The floor of a wheelchair's electrics box. It carries the power electronics and takes away their heat.

Datum: mounting surface z = 0, rear end of the box x = 0 (forward positive), middle y = 0.
- Two 6 mm walls, 272 mm apart inside, 240 mm long. Each has M5 threads at x 41 and 186, z 19, and 25 mm cable holes centred at z 43.
- Two drivers at (70, ±66), base 83 × 123 mm, M4 on 73 × 113 mm.
- One driver at (168, −90), base 100 × 78 mm, M4 on 90 × 68 mm.
- Three small units, two M4 each along x: (148, 96) at 54 mm pitch; (208, 112) and (208, 72) at 32 mm.
- Circuit board at (168, 4), M3 on 90 × 90 mm.
- Cables pass below z = −9.
- Units weigh about 1.5 kg. Rain must stay out; sealant is allowed.
- 60 a year.

The floor has to be a heat path, a screw plate and part of a sealed box. One folded channel of 4 mm 5052 does all three. The drivers must lie flat on it to shed heat through it to the air below. At the brief's y = −90 the single driver would not: its base would reach y = −129, but the flat ends at −127.7, so its edge would ride 0.2 mm up the bend. Its four holes therefore stand 2 mm nearer the middle, which puts it at (168, −88). There its base ends at −127, 0.7 mm inside the flat, and on the other side at −49, 8 mm short of the circuit board's screws. The designer of the box's wiring is asked to move this driver's cables by the same 2 mm.

The sheet is 4 mm because 18 M4 and 4 M3 threads are cut straight into it: 4 mm gives an M4 nearly six turns. No nuts are then needed underneath, where the cables pass 5 mm below the sheet.

The channel is 271.4 mm wide outside, so it drops between the walls with 0.3 mm each side for bending scatter. Sealant fills that gap. The side flanges rise 28 mm above the surface: enough for the M5 clearance holes at 19 mm, and 2.5 mm short of the lower edge of the cable holes. The ends stay open and square, 240 mm apart, for the box's end walls. Laser cutting places the M5 holes in the flat; the threads are drilled and tapped after folding.

CAD program (build123d, mm):

```python
"""Deck. Here y is up and z to the right; the brief's (x, y, z) are this program's (x + 266, -z, y - 455)."""

import math
from build123d import *

SIDES = RIGHT, LEFT = (-1, 1)
CLEAR = {3: 3.4, 4: 4.5, 5: 5.5, 6: 6.6, 8: 9}
NEST = 0.3  # play on each side of a folded piece that nests in another, for bending and powder
INNER_Y = 136
TAIL_X = -266
BOX_FRONT = -26
DECK_Z = 455
DECK_T = 4
DECK_SCREWS = [(-225, 474), (-80, 474)]
DRIVER_SIZE, DRIVER_AT = (83, 123), [(-196, -66), (-196, 66)]
LIFT_DRIVER_SIZE, LIFT_DRIVER_AT = (100, 78), (-98, -88)  # 2 nearer the middle than the brief's place, so that the base clears the bend
BOARD_AT = (-98, 4)
BOARD_SCREWS = (90, 90)
CONTACTOR_AT, CONTACTOR_SCREWS, BUS_AT, INCLINOMETER_AT = (-118, 96), 54, (-58, 112), (-58, 72)
LOW = (Align.CENTER, Align.CENTER, Align.MIN)
CUT = Mode.SUBTRACT


def outline(corners):
    """A face through corners (x, y); a third number rounds the corner, or chamfers it if negative."""
    points, edges, ends = [Vector(c[0], c[1]) for c in corners], [], []
    for k, here in enumerate(points):
        size = corners[k][2] if len(corners[k]) > 2 else 0
        back, ahead = (points[k - 1] - here).normalized(), (points[(k + 1) % len(points)] - here).normalized()
        half = math.acos(max(-1, min(1, back.dot(ahead)))) / 2
        reach = size / math.tan(half) if size > 0 else -size
        ends.append((here + back * reach, here + (back + ahead).normalized() * (size / math.sin(half) - size) if size > 0 else None, here + ahead * reach))
    for k, (start, middle, end) in enumerate(ends):
        if (start - end).length > 1e-6:
            edges.append(Edge.make_three_point_arc(start, middle, end) if middle else Edge.make_line(start, end))
        if (end - ends[(k + 1) % len(ends)][0]).length > 1e-6:
            edges.append(Edge.make_line(end, ends[(k + 1) % len(ends)][0]))
    face = Face(Wire(edges))
    return face if face.normal_at().Z > 0 else -face


def shifted(corners, by, closed=True):
    """The corners of a parallel line, to the left of the way that they run; rounded corners keep their centres."""
    points, out = [Vector(c[0], c[1]) for c in corners], []
    for k, here in enumerate(points):
        before, after = (here - points[k - 1]).normalized(), (points[(k + 1) % len(points)] - here).normalized()
        if not closed:
            before, after = after if k == 0 else before, before if k == len(points) - 1 else after
        moved = here + Vector(0, 0, 1).cross(before + after) * (by / (1 + before.dot(after)))
        size = corners[k][2] if len(corners[k]) > 2 else 0
        out.append((moved.X, moved.Y, max(size - math.copysign(1, before.cross(after).Z) * by, 0) if size else 0))
    return out


def folded(points, thickness):
    """The section of a sheet that lies to the left of a line, bent at an inside radius of one thickness."""
    turns = [0, *((b[0] - a[0]) * (c[1] - b[1]) - (b[1] - a[1]) * (c[0] - b[0]) for a, b, c in zip(points, points[1:], points[2:])), 0]
    line = [(*p, 0 if not turn else thickness * (2 if turn > 0 else 1)) for p, turn in zip(points, turns)]
    return outline(line + shifted(line, thickness, closed=False)[::-1])


def prism(face, start, end, plane=Plane.XY, mode=Mode.ADD):
    extrude(plane.offset(start) * face, end - start, dir=plane.z_dir, mode=mode)


def rod(diameter, start, end, places=((0, 0),), plane=Plane.XY, mode=Mode.ADD):
    with Locations(*[plane.location * Pos(p[0], p[1], min(start, end)) for p in places]):
        Cylinder(diameter / 2, abs(end - start), align=LOW, mode=mode)


def holes(diameter, places, plane=Plane.XY, span=(-1000, 1000)):
    rod(diameter, *span, places, plane, CUT)


END_VIEW = Plane(origin=(0, 0, 0), x_dir=(0, 0, 1), z_dir=(-1, 0, 0))  # sketches (z, y) on a piece that lies in XY; heights count backward
TOP_VIEW = Plane(origin=(0, 0, 0), x_dir=(1, 0, 0), z_dir=(0, 1, 0))  # sketches (x, -z) on such a piece; heights count upward


def around(at, dx, dy):
    return [(at[0] + i * dx / 2, at[1] + j * dy / 2) for i in SIDES for j in SIDES]


def foot_screws(at, size):
    return around(at, size[0] - 10, size[1] - 10)


def along_x(at, pitch):
    return [(at[0] + way * pitch / 2, at[1]) for way in SIDES]


DECK_HALF, DECK_TOP = INNER_Y - NEST, DECK_Z + 28
DECK_M4 = [*(p for at in DRIVER_AT for p in foot_screws(at, DRIVER_SIZE)), *foot_screws(LIFT_DRIVER_AT, LIFT_DRIVER_SIZE), *along_x(CONTACTOR_AT, CONTACTOR_SCREWS), *along_x(BUS_AT, 32), *along_x(INCLINOMETER_AT, 32)]
DECK_M3 = around(BOARD_AT, *BOARD_SCREWS)

floor = DECK_Z - DECK_T
with BuildPart() as deck:
    prism(folded([(-DECK_HALF, DECK_TOP), (-DECK_HALF, floor), (DECK_HALF, floor), (DECK_HALF, DECK_TOP)], DECK_T), -BOX_FRONT, -TAIL_X, END_VIEW)
    holes(CLEAR[5], DECK_SCREWS)
    holes(4, DECK_M4, TOP_VIEW, (floor, DECK_Z))
    holes(3, DECK_M3, TOP_VIEW, (floor, DECK_Z))

result = deck.part
```
